A servo motor has to be centred on a robot's shoulder axis, on a recess that is too wide for it. The recess is Ø176 H7 and 6 mm deep, with four M6 threads on a 162 mm circle, each 15° clockwise from one of the motor's centre lines, seen from the motor's side; measured from its floor, the motor's face stands 16 mm out, and the motor has a 130 mm square flange, a Ø110 pilot and four M8 screws on a 145 mm circle at its corners. The motor weighs 12.5 kg, is 230 mm long and gives 26 N m at its peak, its input gear needs to run true with the recess, and 200 are needed a year for oily workshops.

Everything asked for is round and concentric, so this is a ring turned from thick aluminium tube, 16 mm high. The outside is a spigot 0.02 mm under 176, the bore is 110 for the motor's pilot, and both have lead-in chamfers.

The load is small: 26 N m on an 81 mm radius is 320 N, or 80 N for each of four M6 screws. Aluminium is enough, and the M8 threads run through the full 16 mm, twice their diameter.

The M6 screws sit beside the motor's flats, not at its corners. There the flange ends about 67 mm from the axis and the counterbores begin at 75.5, so the ring is screwed down first and the motor can come off alone. The heads are sunk 7 mm. Only 1.5 mm of metal is left outside each counterbore, which is thin but carries nothing.

The model, in OpenSCAD:

```openscad
// J2 adapter.

$fn = 96;

LEAD = 0.6;  // lead-in chamfer of seats and spigots
DRIVE_PLAY = 0.02;
CLEAR_6 = 6.6;
eps = 0.5;

// AC servo with brake and encoder
BIG_PILOT = 110;
BIG_PCD = 145;
BIG_BOLT = 8;

function spigot(d) = d - DRIVE_PLAY;

J2_ADAPTER_T = 48;
J2_MOTOR_T = 32;
J2_ADAPTER_D = 176;
J2_ADAPTER_PCD = 162;
J2_ADAPTER_H = J2_ADAPTER_T - J2_MOTOR_T;
J2_ADAPTER = [
    [BIG_PILOT / 2, 0],
    [J2_ADAPTER_D / 2 - LEAD, 0],
    [spigot(J2_ADAPTER_D) / 2, LEAD],
    [spigot(J2_ADAPTER_D) / 2, J2_ADAPTER_H],
    [BIG_PILOT / 2 + LEAD, J2_ADAPTER_H],
    [BIG_PILOT / 2, J2_ADAPTER_H - LEAD]
];
SINK_D = 11;
SINK_DEPTH = 7;

module ring(pcd, count, start = 0) {
    for (k = [0 : count - 1])
        rotate([0, 0, start + k * 360 / count])
            translate([pcd / 2, 0, 0])
                children();
}

module through_hole(d) {
    translate([0, 0, -eps])
        cylinder(d = d, h = J2_ADAPTER_H + 2 * eps);
}

difference() {
    rotate_extrude($fn = 360)
        polygon(J2_ADAPTER);

    // motor threads
    ring(BIG_PCD, 4, start = 45)
        through_hole(BIG_BOLT);

    // screw holes
    ring(J2_ADAPTER_PCD, 4, start = -15) {
        through_hole(CLEAR_6);
        translate([0, 0, J2_ADAPTER_H - SINK_DEPTH])
            cylinder(d = SINK_D, h = SINK_DEPTH + eps);
    }
}
```
